Inside a camera's fixed base, one frame holds the pan joint and nearly everything round it. Heights are from the floor, plan from the pan axis, x to the rear.

- Two 6805 bearings carry a spindle whose flange turns at height 60; a pulley of 36.5 mm radius turns from 54 up.
- The head's push puts 6.1 N m of tilt on these bearings.
- A lug on the turntable, at 52.5 radius and reaching down to 62.2, must stop at ±172° under 5 N m. The turntable's underside is at 64.5.
- Pan motor, 35 square: four screws on a 26 square, 22 pilot, centred at (49.8, −37.5), sliding 1 mm either way to tension its belt, on soft mounts.
- Standoffs with M3 studs end at 48, at (−45, ±24) and (71.2, ±38.5).
- Battery top at 36; its cradle's ears at 42, at (−42.7, ±13) and (35.7, ±13).
- Housing: inside radius 67 in front, square behind and 56.6 to each side; its screw bosses end at 53, at (−52.8, ±37), (8, ±64) and (71.5, ±53.2).
- Rear panel: M3 at (79, ±46.5), 56.5 high. Front board: M3 at (−55, ±17), 41 high.
- Pan home switch: its board lies at 58 on two M2 screws, at (−6.2, 43.3) and (−23.1, 37.1), and the switch hangs down to 51. A vane on the pulley, 38.9 in radius, passes through it.
- Port board: upright at x = 68.4, 44 wide, from 33.6 to 61 high, with pins on its front.
- From below, a screwdriver must reach the turntable's four screws, at 27 radius and 25° to each side of straight ahead and straight back, and the screws of the turntable's covers, by a way at (−47.1, 0).

4,000 a year.

So many posts at different heights on one plate call for a casting, and 4,000 a year pays for a die. The plate is 2.5 mm of A380 with its top at 53, drafted 2° or so, with 0.8 fillets at the bosses.

The bearing housing runs from 44 to 59.5. Its 36.99 seat and the snap-ring groove between the bearings are bored in one set-up, so the two rings line up. With centres 8.5 apart, 6.1 N m loads each bearing with 720 N.

The stop is a post 6.9 wide that rises to 63.9, overlapping the lug by 1.7. At 5 N m it takes 95 N, about 23 MPa at its root.

Slots for the motor's pilot and shoulder screws are 0.8 wider than the metal in them, so only the soft mounts touch. Slid its full 1 mm outward, the motor has its side at x = 68.1. With the standoff at (71.2, −38.5), the boss would begin at 67.8 and stop the motor after 0.7 mm; a flat on the boss wouldn't do, as the corners of the standoff's 5.5 mm hexagon can reach 68.0. So that boss stands 0.8 mm further to the rear, at x = 72, and begins at 68.6. That leaves the motor 0.5 mm, more than the 0.4 it can shift on its soft mounts. The designers of the main board and the tray below are asked to move this standoff's holes by the same 0.8 mm. Pairs of blades reach down to hold the battery through foam.

The part in CadQuery (millimetres):

```python
"""Chassis."""

import math
import cadquery as cq

BASE_R = 70.1
FLANK = 59.7
SHELL_SCREWS = [(-52.8, 37), (-52.8, -37), (8, 64), (8, -64), (71.5, 53.2), (71.5, -53.2)]
PANEL_X = 79
PANEL_SCREW_Y, PANEL_SCREW_Z, LUG = 46.5, (16, 56.5), 6
STANDOFFS, STANDOFF_L = [(-45, 24), (-45, -24), (71.2, 38.5), (72, -38.5)], 35  # the last stands further back, clear of the pan motor's slide
BELT_PITCH = 2
PINION_TEETH = 16
PAN_TEETH = 112
PAN_BELT_TEETH = 134
MOTOR_PITCH = 26
MOTOR_PILOT = 22
TENSION = 1
MOTOR_SHOULDER = (4, 5)
MOTOR_AIR = 0.4
CAST_WALL, CAST_DRAFT, CAST_FILLET = 2.5, 2, 0.8
CHASSIS_GATE_X = -66.3
CHASSIS_Z, CHASSIS_INSET, CHASSIS_REAR, CHASSIS_NOTCH = 50.5, 3.3, 77, [(67.8, 24), (64.5, 17)]
PAN_BEARING = (25, 37, 7, 28.8)  # 6805: bore, outside, width, over the inner ring
SEAT_GRIP = 0.01  # the outer rings' seats are M7
HOUSING_R, HOUSING_Z, SNAP_RING, SNAP_GROOVE_W = 21, (44, 59.5), (38.4, 1.5), 1.6
FLANGE_Z = (60, 64.5)
FLANGE_PCR = 27
YOKE_SCREW_ANGLES = (25, 155, 205, 335)
PAN_MOTOR_ANGLE, PAN_HOME_ANGLE, PAN_FLANGE_R = -37, 110, 36.5
PAN_RANGE = 170
PAN_STOP_R = 52.5
STOP_OVER = 2
HOME_PITCH = 18
HOME_HIGH = 5
PAN_HOME_OUT = 6.3
PCB = 1.6
MAIN_Z = 11.4
PACK = (66, 111, 18.8)
PACK_X = -3.5
PACK_Z = 17.2
HOLDER_EAR_X = 39.2
HOLDER_EAR_Y = 13
HOLDER_EAR_Z = 42
PRESS_Y = 32
FOAM = (24, 10, 3)
FRONT_X = -55
FRONT_SCREW = (17, 41)


def tan(angle):
    return math.tan(math.radians(angle))


def polar(r, angle):
    return r * math.cos(math.radians(angle)), r * math.sin(math.radians(angle))


def corners(x, y):
    return [(-x, -y), (x, -y), (x, y), (-x, y)]


def pitch_radius(teeth):
    return teeth * BELT_PITCH / (2 * math.pi)


def centres(teeth, belt):
    """The distance at which a belt of so many teeth is taut on the pinion and a pulley."""
    r1, r2, c = pitch_radius(PINION_TEETH), pitch_radius(teeth), belt * BELT_PITCH / 3
    for _ in range(8):
        a = math.asin((r2 - r1) / c)
        c -= (2 * c * math.cos(a) + math.pi * (r1 + r2) + 2 * a * (r2 - r1) - belt * BELT_PITCH) / (2 * math.cos(a))
    return c


PAN_CENTRES = centres(PAN_TEETH, PAN_BELT_TEETH)
PAN_MOTOR_AT = polar(PAN_CENTRES, PAN_MOTOR_ANGLE)
PAN_SEAT = PAN_BEARING[1] - SEAT_GRIP
CHASSIS_TOP, MAIN_TOP = CHASSIS_Z + CAST_WALL, MAIN_Z + PCB
TURNTABLE_Z = FLANGE_Z[1]
UPPER_BEARING_Z = HOUSING_Z[1] - PAN_BEARING[2]
SNAP_RING_Z = UPPER_BEARING_Z - SNAP_RING[1]
YOKE_SCREWS = [polar(FLANGE_PCR, a) for a in YOKE_SCREW_ANGLES]
HOLDER_SCREWS = [(PACK_X + x, y) for x, y in corners(HOLDER_EAR_X, HOLDER_EAR_Y)]
PAD_PRESSED = 0.65 * FOAM[2]
PAN_HOME = cq.Location((0, 0, 0), (0, 0, 1), PAN_HOME_ANGLE - 90) * cq.Location((0, PAN_FLANGE_R + PAN_HOME_OUT, CHASSIS_TOP))


def turned(*profile):
    """A body of revolution from (radius, height) corners."""
    return cq.Workplane("XZ").polyline(profile).close().revolve(360, (0, 0), (0, 1))


def peg(d, root, tip, draft):
    """A drafted boss or core pin along z, d across at its tip."""
    return turned((0, root), (d / 2 + abs(tip - root) * tan(draft), root), (d / 2, tip), (0, tip))


def block(w, h, r, root, tip, draft):
    """A drafted rib, lug or core, w by h at its tip."""
    grow = abs(tip - root) * tan(draft)
    large = cq.Sketch().rect(w + 2 * grow, h + 2 * grow).vertices().fillet(r + grow)
    small = cq.Sketch().rect(w, h).vertices().fillet(r)
    return (
        cq.Workplane("XY", origin=(0, 0, root))
        .placeSketch(large, small.moved(cq.Location((0, 0, tip - root))))
        .loft(ruled=True)
    )


def slot_core(length, w, angle, root, tip, draft=CAST_DRAFT):
    """A drafted core for a slot whose ends lie length apart."""
    wide = w + 2 * abs(tip - root) * tan(draft)
    return (
        cq.Workplane("XY", origin=(0, 0, root))
        .slot2D(length + wide, wide, angle)
        .workplane(offset=tip - root)
        .slot2D(length + w, w, angle)
        .loft(ruled=True)
    )


def footed(boss, root):
    """A casting's boss or rib with a fillet round its root, which lies at that height."""
    box = boss.val().BoundingBox()
    plate = (
        cq.Workplane("XY", origin=(0, 0, root))
        .rect(box.xlen + 6, box.ylen + 6)
        .extrude(-1 if box.center.z > root else 1)
    )
    joined = boss.union(plate)
    edges = [edge for face in joined.faces().vals() for wire in face.innerWires() for edge in wire.Edges()]
    return joined.newObject(edges).fillet(CAST_FILLET).cut(plate)


def cast_boss(d, root, tip, draft=CAST_DRAFT):
    return footed(peg(d, root, tip, draft), root)


def cast_rib(w, h, root, tip, draft=CAST_DRAFT):
    return footed(block(w, h, 0.8, root, tip, draft), root)


def lug_form(root, tip):
    """A lug for the rear panel or the front board, with an upright seat."""
    grow = abs(tip - root) * tan(CAST_DRAFT)
    return (
        cq.Workplane("XY", origin=(PANEL_X, 0, root))
        .moveTo(-(LUG - 1 + grow) / 2, 0)
        .rect(LUG - 1 + grow, LUG + 2 * grow)
        .workplane(offset=tip - root)
        .moveTo(-(LUG - 1) / 2, 0)
        .rect(LUG - 1, LUG)
        .loft(ruled=True)
    )


def stop_form(root, tip):
    """The pan stop's lug and its post: together they fill the arc that the joint doesn't use."""
    wide = 2 * (PAN_STOP_R - 2) * tan((180 - PAN_RANGE - STOP_OVER) / 2)
    return block(3.6, wide - 0.2, 0.8, root, tip, CAST_DRAFT)


low, high = HOUSING_Z
seat = PAN_SEAT / 2

# the base's round front and square rear
front_r = BASE_R - CHASSIS_INSET
flank = FLANK - CHASSIS_INSET
chassis = turned((0, CHASSIS_Z), (front_r, CHASSIS_Z), (front_r - 0.15, CHASSIS_TOP), (0, CHASSIS_TOP))
chassis = chassis.union(
    cq.Workplane("XY", origin=(0, 0, CHASSIS_Z))
    .moveTo(CHASSIS_REAR / 2, 0)
    .rect(CHASSIS_REAR, 2 * flank)
    .workplane(offset=CAST_WALL)
    .moveTo((CHASSIS_REAR - 0.15) / 2, 0)
    .rect(CHASSIS_REAR - 0.15, 2 * (flank - 0.15))
    .loft(ruled=True)
)

for x, half in CHASSIS_NOTCH:  # room for the port board and its pins
    chassis = chassis.cut(block(20, 2 * half, 2, CHASSIS_TOP, CHASSIS_Z, 3).translate((x + 10, 0, 0)))

window = block(11, 19, 4, CHASSIS_TOP, CHASSIS_Z, 3)
for angle, r in ((PAN_HOME_ANGLE + 4, 57), (65, 50), (245, 50), (287, 50), (180, 45.5)):  # windows for air, leads and a screwdriver
    chassis = chassis.cut(window.translate((r, 0, 0)).rotate((0, 0, 0), (0, 0, 1), angle))

chassis = (
    chassis
    .union(cast_boss(2 * HOUSING_R, CHASSIS_TOP, high))
    .union(cast_boss(2 * HOUSING_R, CHASSIS_Z, low))
    .union(cast_rib(2, 116, CHASSIS_Z, low + 1.5))
)

blade = cast_rib(FOAM[0] - 1, 2.4, CHASSIS_Z, PACK_Z + PACK[2] + PAD_PRESSED, 1.5)
for y in (PRESS_Y, -PRESS_Y):  # pairs of blades that press the battery's pads
    for side in (-1, 1):
        chassis = chassis.union(blade.translate((PACK_X, y + side * (FOAM[1] - 3.4) / 2, 0)))

upper_boss = cast_boss(6.6, CHASSIS_TOP, CHASSIS_TOP + 3, 3)
lower_boss = cast_boss(6.6, CHASSIS_Z, MAIN_TOP + STANDOFF_L, 3)
for x, y in STANDOFFS:
    chassis = chassis.union(upper_boss.translate((x, y, 0))).union(lower_boss.translate((x, y, 0)))

holder_boss = cast_boss(6, CHASSIS_Z, HOLDER_EAR_Z)
for x, y in HOLDER_SCREWS:
    chassis = chassis.union(holder_boss.translate((x, y, 0)))

panel_lug = lug_form(CHASSIS_Z, PANEL_SCREW_Z[1] + 3.5)
front_lug = lug_form(CHASSIS_Z, FRONT_SCREW[1] - 3.5).rotate((0, 0, 0), (0, 0, 1), 180)
for side in (-1, 1):
    chassis = chassis.union(panel_lug.translate((0, side * PANEL_SCREW_Y, 0)))
    chassis = chassis.union(front_lug.translate((FRONT_X + PANEL_X, side * FRONT_SCREW[0], 0)))

chassis = chassis.union(footed(stop_form(CHASSIS_TOP, TURNTABLE_Z - 0.6), CHASSIS_TOP).translate((PAN_STOP_R, 0, 0)))

home_post = cast_boss(5, 0, HOME_HIGH).val()
for side in (-1, 1):
    chassis = chassis.union(cq.Workplane(obj=home_post.moved(PAN_HOME * cq.Location((side * HOME_PITCH / 2, 0, 0)))))
home_core = block(7, 8.4, 1, 0.1, -CAST_WALL, 3).val()
chassis = chassis.cut(cq.Workplane(obj=home_core.moved(PAN_HOME * cq.Location((0, -2.4, 0)))))

# slots in which a motor slides to tension its belt
motor_x, motor_y = PAN_MOTOR_AT
pilot_core = slot_core(2 * TENSION, MOTOR_PILOT + 2 * MOTOR_AIR, PAN_MOTOR_ANGLE, CHASSIS_TOP + 0.1, CHASSIS_Z)
screw_core = slot_core(2 * TENSION, MOTOR_SHOULDER[0] + 2 * MOTOR_AIR, PAN_MOTOR_ANGLE, CHASSIS_TOP + 0.1, CHASSIS_Z, 3)
chassis = chassis.cut(pilot_core.translate((motor_x, motor_y, 0)))
for x, y in corners(MOTOR_PITCH / 2, MOTOR_PITCH / 2):
    chassis = chassis.cut(screw_core.translate((motor_x + x, motor_y + y, 0)))

for x, y in YOKE_SCREWS:  # a screwdriver reaches the turntable's screws through these
    chassis = chassis.cut(peg(7.4, CHASSIS_TOP, CHASSIS_Z, 3).translate((x, y, 0)))
for x, y in SHELL_SCREWS:
    chassis = chassis.cut(peg(2.5, CHASSIS_TOP, CHASSIS_Z, 3).translate((x, y, 0)))

# the round edge goes back to a flat, where the casting's gate is trimmed
chassis = chassis.cut(cq.Workplane("XY").box(10, 40, 200).translate((CHASSIS_GATE_X - 5, 0, 100)))

# the bearings' seat, with the snap ring's groove
chassis = chassis.cut(
    turned(
        (0, low),
        (seat, low),
        (seat, SNAP_RING_Z),
        (SNAP_RING[0] / 2, SNAP_RING_Z),
        (SNAP_RING[0] / 2, SNAP_RING_Z + SNAP_GROOVE_W),
        (seat, SNAP_RING_Z + SNAP_GROOVE_W),
        (seat, high - 0.4),
        (seat + 0.4, high),
        (0, high),
    )
)

# screw holes
standoff_holes = (
    cq.Workplane("XY", origin=(0, 0, CHASSIS_TOP + 3))
    .pushPoints(STANDOFFS)
    .circle(3 / 2)
    .extrude(-(CHASSIS_TOP + 3 - MAIN_TOP - STANDOFF_L))
)
holder_holes = (
    cq.Workplane("XY", origin=(0, 0, CHASSIS_TOP))
    .pushPoints(HOLDER_SCREWS)
    .circle(3 / 2)
    .extrude(-(CHASSIS_TOP - HOLDER_EAR_Z))
)
home_holes = (
    cq.Workplane(cq.Plane(PAN_HOME))
    .workplane(offset=HOME_HIGH)
    .pushPoints([(-HOME_PITCH / 2, 0), (HOME_PITCH / 2, 0)])
    .circle(2 / 2)
    .extrude(-(HOME_HIGH + CAST_WALL))
)
panel_holes = (
    cq.Workplane("YZ", origin=(PANEL_X, 0, PANEL_SCREW_Z[1]))
    .pushPoints([(-PANEL_SCREW_Y, 0), (PANEL_SCREW_Y, 0)])
    .circle(3 / 2)
    .extrude(-(LUG - 0.7))
)
front_holes = (
    cq.Workplane("YZ", origin=(FRONT_X, 0, FRONT_SCREW[1]))
    .pushPoints([(-FRONT_SCREW[0], 0), (FRONT_SCREW[0], 0)])
    .circle(3 / 2)
    .extrude(LUG - 0.7)
)
chassis = chassis.cut(standoff_holes).cut(holder_holes).cut(home_holes).cut(panel_holes).cut(front_holes)

result = chassis
```
